All controls of a benchtop oven sit in one upright housing at the front left of its cabinet, beside the door. Sizes run from the cabinet's left side and underside. The cabinet is 500 mm high. Its front sheet has an opening of 122 × 444 mm, centred at (71, 250), for pipes and wires, and four 5 mm holes for M4 screws, at (26, 16), (116, 16), (26, 484) and (116, 484). The door's edge is at x 148, and its face, 62 mm in front of that sheet, should be flush with the housing's.

The face carries:
- gauge, case 61 mm, at (71, 425)
- vent, M12 neck, at (111, 377)
- controller, case 86 × 84 mm, at (71, 298)
- snap-in switch for 230 V mains, cut-out 30.2 × 22.2 mm, at (71, 194)
- two valves, 16 mm necks, at (31, 126) and (111, 126)

No screws should show. Someone may pull the oven forward by it: 115 kg at 5% rolling drag is 56 N. It is handled daily and wiped with alcohol. Plan for 1,000 a year.

A tray folded from one sheet gives a closed front and four sides. I use 1 mm steel DC01, laser cut and powder coated. The return lips are folded first, then the sides, then the ends, because the press brake could not reach the lips afterwards.

The tray is 142 mm wide, which leaves 6 mm to the door, 500 mm high like the cabinet, and 62 mm deep, so that its face is flush with the door's.

Lips of 26 mm at top and bottom lie on the cabinet's front sheet. They end 2 mm short of its opening and so leave the way for pipes free. Each lip takes two M4 clinch nuts, 90 mm apart, and the screws come from inside the cabinet, out of sight. A pull of 56 N is only 14 N for each of the four.

The switch carries 230 V, and without an earth connection of its own the housing would have only its coated joints, which are not a sure one. So an M4 × 16 stud of stainless steel is welded inside its right side, 224 mm up and 17 mm behind the face, before the housing is coated. Its thread and seat are kept bare, and a green-yellow wire of 1.5 mm², as thick as the switch's own, joins it to the cabinet's earth.

The cut-outs follow the parts closely: 62 mm for the gauge, 86.8 × 84.8 mm for the controller, and 0.3 mm over the necks of valves and vent.

CAD program (FreeCAD, mm):

```python
"""The control housing, or column.

The origin is the middle of its face: x to the right, y up, z out toward the user.
Heights named _Z count from the bench, 68 mm below the cabinet's underside.
"""

import FreeCAD as App
import Part
from FreeCAD import Vector

CLINCH = {3: (6.3, 4.2, 1.5), 4: (7.9, 5.4, 2), 6: (11, 8.7, 4)}  # body, hole in the sheet, height
HEIGHT = 500
BASE_Z = 68  # underside, on the castors
MID_Z = BASE_Z + HEIGHT / 2
SKIN_T = 1
CORNER_GAP, HOLE_PLAY = 0.2, 0.15  # between the flanges of a folded corner; round a piece that goes through a sheet
COLUMN_W, COLUMN_D = 142, 62
COLUMN_X = COLUMN_W / 2
COLUMN_LIP, COLUMN_SCREWS = 26, (90, 468)  # screwed on from behind
GAUGE_Z = 493
GAUGE_CASE = 61
SWITCH_Z = 262
SWITCH_CUT = (30.2, 22.2)
VALVE_Z, VALVE_PITCH = 194, 80
GAS_X, VACUUM_X = COLUMN_X - VALVE_PITCH / 2, COLUMN_X + VALVE_PITCH / 2
VENT_X, VENT_Z = VACUUM_X, 445
CONTROLLER_Z = 366
CASE_W = 86
CASE_H = 84
CASE_PLAY = 0.4
NOSE_D = 16
VENT_THREAD = 12
EARTH_Z, EARTH_DEPTH = 292, 17  # the earth stud's height, and how far it lies behind the face
EARTH_STUD, STUD_FLANGE = (4, 16), (5.5, 1)  # diameter and length; its thread and seat stay free of paint


def row(middle, pitch, count=2):
    return [middle + pitch * (k - (count - 1) / 2) for k in range(count)]


def corners(pitches, middle=(0, 0)):
    return [(u, v) for v in row(middle[1], pitches[1]) for u in row(middle[0], pitches[0])]


def rounded(points):
    """A face in XY with square corners, each given as x, y and its radius."""
    places = [Vector(x, y, 0) for x, y, r in points]
    starts, ends, arcs = [], [], []
    for k, (x, y, r) in enumerate(points):
        p = places[k]
        back = (places[k - 1] - p).normalize()
        on = (places[(k + 1) % len(places)] - p).normalize()
        start, end = p + back * r, p + on * r
        starts.append(start)
        ends.append(end)
        if r:
            diagonal = back + on
            middle = p + diagonal * r - diagonal.normalize() * r
            arcs.append(Part.Arc(start, middle, end).toShape())
        else:
            arcs.append(None)
    edges = []
    for k, arc in enumerate(arcs):
        edges.append(Part.LineSegment(ends[k - 1], starts[k]).toShape())
        if arc:
            edges.append(arc)
    return Part.Face(Part.Wire(edges))


def channel(width, depth, t, lip=0):
    """A U with its back on the x axis and its legs toward -y, turned inward by lip."""
    x = width / 2
    if lip:
        leg = [(x, -depth, 2 * t), (x - lip, -depth, 0), (x - lip, t - depth, 0), (x - t, t - depth, t)]
    else:
        leg = [(x, -depth, 0), (x - t, -depth, 0)]
    half = [(x, 0, 2 * t)] + leg + [(x - t, -t, t)]
    return rounded(half + [(-u, v, r) for u, v, r in reversed(half)])


def pan(w, h, depth, t, lips=(0, 0)):
    """A tray folded from one sheet, its outer face on z = 0 and four flanges toward -z. lips: on the sides and on the ends."""
    bend = 2 * t
    sides = channel(w, depth, t, lips[0])
    sides.Placement = App.Placement(Vector(0, h / 2 - bend, 0), App.Rotation(Vector(1, 0, 0), 90))
    ends = channel(h, depth, t, lips[1])
    ends.Placement = App.Placement(Vector(bend - w / 2, 0, 0), App.Rotation(Vector(1, 1, 1), 120))
    tray = sides.extrude(Vector(0, 2 * bend - h, 0))
    pieces = [ends.extrude(Vector(w - 2 * bend, 0, 0))]
    # the flanges run on past their bends and meet at the corners
    height = depth - bend - (bend if lips[0] else 0)
    for x in row(0, w - t):
        pieces.append(Part.makeBox(t, h, height, Vector(x - t / 2, -h / 2, -bend - height)))
    length = w - 2 * (t + CORNER_GAP)
    height = depth - bend - (bend if lips[1] else 0)
    for y in row(0, h - t):
        pieces.append(Part.makeBox(length, t, height, Vector(-length / 2, y - t / 2, -bend - height)))
    return tray.multiFuse(pieces).removeSplitter()


column = pan(COLUMN_W, HEIGHT, COLUMN_D, SKIN_T, lips=(0, COLUMN_LIP))

# the earth stud, welded inside the right side
earth_place = Vector(COLUMN_W / 2 - SKIN_T, EARTH_Z - MID_Z, -EARTH_DEPTH)
column = column.multiFuse([Part.makeCylinder(d / 2, length, earth_place, Vector(-1, 0, 0)) for d, length in (STUD_FLANGE, EARTH_STUD)])

cut_outs = []
for x, z, radius in [
    (COLUMN_X, GAUGE_Z, GAUGE_CASE / 2 + 0.5),
    (VENT_X, VENT_Z, VENT_THREAD / 2 + HOLE_PLAY),
    (GAS_X, VALVE_Z, NOSE_D / 2 + HOLE_PLAY),
    (VACUUM_X, VALVE_Z, NOSE_D / 2 + HOLE_PLAY),
]:
    cut_outs.append(Part.makeCylinder(radius, SKIN_T, Vector(x - COLUMN_X, z - MID_Z, -SKIN_T)))

u, v = CASE_W / 2 + CASE_PLAY, CASE_H / 2 + CASE_PLAY
controller = rounded([(-u, -v, 1), (u, -v, 1), (u, v, 1), (-u, v, 1)])
controller.translate(Vector(0, CONTROLLER_Z - MID_Z, -SKIN_T))
cut_outs.append(controller.extrude(Vector(0, 0, SKIN_T)))

cut_outs.append(Part.makeBox(
    SWITCH_CUT[0], SWITCH_CUT[1], SKIN_T,
    Vector(-SWITCH_CUT[0] / 2, SWITCH_Z - MID_Z - SWITCH_CUT[1] / 2, -SKIN_T),
))

for x, y in corners(COLUMN_SCREWS):
    cut_outs.append(Part.makeCylinder(CLINCH[4][1] / 2, SKIN_T, Vector(x, y, -COLUMN_D)))

result = column.cut(cut_outs)
Part.show(result)
```
